- One of two posts that end the turning of a robot's neck.
- Datum: the neck's axis, on top of a 3 mm aluminium plate.
- Post centre: 39 mm from the axis, 76 degrees from the neck's middle position. The plate has a 5.5 mm hole there, for an M5 × 12 screw from below.
- A steel pin 6 mm thick turns with the neck. It points outward to 43 mm from the axis, with its centre 25 mm above the plate.
- The neck must turn freely for 60 degrees and be stopped before 65.
- A gear of 31 mm radius turns about the same axis, beside the post. 35 mm is free above the plate.
- The flange of the neck's bearing housing lies on the plate about the same axis. Its radius is 32.5 mm and its height 4 mm.
- Load: the stalled neck drive, 3 N m, again and again.
- 2,000 a year.

The post's diameter decides where the neck stops. At 12 mm the pin touches when it is asin((6 + 3) / 39) = 13.3 degrees short of the post's centre, so at 62.7 degrees. That lies between 60 and 65, and the post still clears the gear by 39 − 6 − 31 = 2 mm. The housing's flange is nearer, at 39 − 6 − 32.5 = 0.5 mm; that is more than the 0.25 mm by which the post can shift in the plate's hole.

A plain turned round is enough, and it can be screwed on in any position. Stainless 303 turns easily and needs no coating that the pin would wear off.

It is 30 mm tall. The pin's upper edge is at 28, so it meets the full round below the 0.5 mm chamfer.

The drive presses with 3 / 0.038 = 79 N, which is 2 N m at the foot. A clamping force of 2,000 / 6 = 330 N keeps the post from tipping, and an M5 screw gives far more. The thread is 12 deep for the 9 mm of screw above the plate.

The part in build123d (millimetres):

```python
"""Stop post. The origin is the middle of its foot, on top of the plate and 39 mm from the neck's axis; z points up."""

from build123d import *

STOP_POST_D, STOP_POST_L, STOP_POST_THREAD = 12, 30, 12
Z = Vector(0, 0, 1)


def drill(points, way, d, depth):
    """Holes from the points along the way."""
    add([Solid.make_cylinder(d / 2, depth, Plane(p, z_dir=way)) for p in points], mode=Mode.SUBTRACT)


def outline(corners, ease=fillet):
    """A face through the corners (u, v) or (u, v, radius)."""
    with BuildSketch(mode=Mode.PRIVATE) as sketch:
        with BuildLine():
            Polyline(*[c[:2] for c in corners], close=True)
        make_face()
        for u, v, size in (c for c in corners if len(c) > 2):
            ease(sketch.vertices().sort_by_distance((u, v))[0], size)
    return sketch.face()


def turned(corners):
    """A body about z through the corners (r, z) or (r, z, chamfer)."""
    revolve(Plane.XZ * outline(corners, chamfer), Axis.Z)


with BuildPart() as post:
    turned([(0, 0), (STOP_POST_D / 2, 0), (STOP_POST_D / 2, STOP_POST_L, 0.5), (0, STOP_POST_L)])
    drill([(0, 0, 0)], Z, 4.2, STOP_POST_THREAD + 4)
    drill([(0, 0, 0)], Z, 5, STOP_POST_THREAD)

result = post.part
```
